A 400 W fuel cell in a drone breathes through the belly, and a duct must lead outside air to its front face; 30 are needed a year. Measured forward from that face and up from the floor's top, the cell's air slots cover 81 mm across and from 12 to 84 mm up; the 2 mm floor has an opening 98.4 mm wide from 1.8 to 42.2 mm forward; the round belly, about 108 mm in radius, lies 27 mm below the floor's top at its lowest and has a mouth 92 x 35 mm centred at 22 mm; M3 threads under the floor wait 45 mm to each side at 52 mm; and other equipment, which comes off for service, begins at 46 mm, from 50 mm up. In frost, warm air arrives from behind under the floor, and the cell can only be taken out forward, through the space that this duct fills.

The cell leaves through this space, so the equipment ahead and then the duct must come out first. It is one piece that drops through the floor's opening and is held by two screws in ears ahead of it.

Above the floor it is a hood 100 mm wide, 92 high and 44 deep, with a 92 x 80 mm window onto the cell that covers all the slots. The front curves back toward the top, turning the rising air into the cell. Below, a throat of 98 x 40 mm runs down to the belly, and its lower edge is cut to the belly's curve, so it seats round the mouth.

Taking the cell's heat as 400 W and its air as 30 K warmer, the flow is 400 / (1.2 x 1,005 x 30) = 0.011 m³/s. In the belly's mouth, which at 3,220 mm² is narrower than the throat, that is 3.4 m/s, which costs the fan little.

Under the floor the rear wall is left out, so warm air can join. Printed PA12, with walls of 0.8 to 0.9 mm, gives hood, throat and ears without tooling.

CAD program (build123d, mm):

```python
"""Inlet duct. From the stack's face down through the floor; its rim seats on the belly, round the opening, and under the floor it is open to the rear, for the warm air.
It is screwed down, and lifts out to free the stack, which is the fuel cell.
The origin is the aircraft's: the cell's front face is at Y -174, forward is -Y, and the floor's top is at Z 38."""

import math
from bisect import bisect
from build123d import *

POD_WALL = 0.25
FRAME_T = 2
NYLON_WALL = 0.8
GLUE = 0.1  # bond line
NOSE = -797
TAIL_END = 2312
FUSELAGE = [(NOSE, 0, 80), (-740, 41, 84), (-670, 61, 90), (-550, 82, 101), (-350, 102, 114), (-100, 110, 121), (150, 108, 123), (400, 101, 130),
            (650, 84, 147), (900, 62, 169), (1200, 45, 186), (1550, 36, 195), (1900, 29, 202), (2150, 22, 209), (2260, 15, 212), (TAIL_END, 0, 213)]  # station, radius, centre height
FLOOR_Z = 36
PAD_T = 4
STACK = (136, 88, 88)
STACK_AIR = 100
STACK_Y = -130
DUCT_L = 44
THROAT = (98, 40)
DUCT_SCREW = (45, -226)
DUCT_EAR = (10, 1.2)
FLOOR_TOP = FLOOR_Z + FRAME_T
PAD_TOP = FLOOR_TOP + PAD_T


def spline(xs, ys):
    """The natural cubic curve through the points, as a function."""
    h = [b - a for a, b in zip(xs, xs[1:])]
    m = [0.0] * len(xs)
    for _ in range(60):
        for k in range(1, len(xs) - 1):
            bend = 6 * ((ys[k + 1] - ys[k]) / h[k] - (ys[k] - ys[k - 1]) / h[k - 1])
            m[k] = (bend - h[k - 1] * m[k - 1] - h[k] * m[k + 1]) / (2 * (h[k - 1] + h[k]))

    def value(x):
        k = min(max(bisect(xs, x) - 1, 0), len(h) - 1)
        t = (x - xs[k]) / h[k]
        return (1 - t) * ys[k] + t * ys[k + 1] - h[k] ** 2 / 6 * t * (1 - t) * ((2 - t) * m[k] + (1 + t) * m[k + 1])
    return value


def steps(a, b, count):
    return [a + (b - a) * k / count for k in range(count + 1)]


_square = spline([row[0] for row in FUSELAGE], [row[1] ** 2 for row in FUSELAGE])
centre = spline([row[0] for row in FUSELAGE], [row[2] for row in FUSELAGE])


def radius(y, inset=0):
    outer = lambda at: math.sqrt(max(_square(at), 0))
    return outer(y) - inset * math.hypot(1, outer(y + 0.5) - outer(y - 0.5))


def hoop(y, inset):
    return Wire.make_circle(radius(y, inset), Plane((0, y, centre(y)), (1, 0, 0), (0, 1, 0)))


def fuselage_plug(y0, y1, inset):
    return Solid.make_loft([hoop(y, inset) for y in steps(y0, y1, 2)])


class Block(BasePartObject):
    """A box between two values on each axis."""
    def __init__(self, x, y, z, mode=Mode.ADD):
        size = [abs(b - a) for a, b in (x, y, z)]
        super().__init__(Solid.make_box(*size, Plane((min(x), min(y), min(z)))), align=None, mode=mode)


class Rod(BasePartObject):
    """A round bar from one point to another."""
    def __init__(self, d, start, end, mode=Mode.ADD):
        along = Vector(end) - Vector(start)
        super().__init__(Solid.make_cylinder(d / 2, along.length, Plane(start, z_dir=along)), align=None, mode=mode)


CUT, KEEP = Mode.SUBTRACT, Mode.INTERSECT


def about(middle, size):
    return middle - size / 2, middle + size / 2


def wide(size):
    return about(0, size)


DUCTS_Y = [STACK_Y + way * (STACK[1] + DUCT_L) / 2 for way in (-1, 1)]


def pair(x, *rest):
    return [(x, *rest), (-x, *rest)]


DUCT_SCREWS = pair(*DUCT_SCREW)
way = -1

def hood(inset):
    top, back = PAD_T + STACK[2] - inset, DUCT_L - inset
    with BuildSketch() as side:
        with BuildLine():
            Polyline((back, 24), (back, inset), (inset, inset), (inset, top), (6, top))
            TangentArc((back, 24), (6, top), tangent=(0, 1))
        make_face()
    return Plane((0, face, FLOOR_TOP), (0, way, 0), (way, 0, 0)) * side.sketch
face, middle = STACK_Y + way * STACK[1] / 2, DUCTS_Y[way > 0]
with BuildPart() as duct:
    Block(wide(THROAT[0]), about(middle, THROAT[1]), (0, FLOOR_TOP))
    add(fuselage_plug(*about(middle, DUCT_L), POD_WALL + GLUE), mode=KEEP)
    extrude(hood(0), amount=STACK_AIR / 2, both=True)
    for x, y in DUCT_SCREWS if way < 0 else ():
        Block(about(x, DUCT_EAR[0]), (y - DUCT_EAR[0] / 2, face - DUCT_L), (FLOOR_TOP, FLOOR_TOP + DUCT_EAR[1]))
        Rod(3.4, (x, y, FLOOR_TOP), (x, y, PAD_TOP), mode=CUT)
    extrude(hood(NYLON_WALL + 0.1), amount=STACK_AIR / 2 - NYLON_WALL, both=True, mode=CUT)
    Block(wide(THROAT[0] - 2 * NYLON_WALL), about(middle, THROAT[1] - 2 * NYLON_WALL), (0, FLOOR_TOP + 2), mode=CUT)
    Block(wide(STACK_AIR - 8), about(face, 4), (PAD_TOP + 4, PAD_TOP + STACK[2] - 4), mode=CUT)
    Block(wide(THROAT[0] - 2 * NYLON_WALL), (face, middle), (0, FLOOR_Z), mode=CUT)

result = duct.part
```
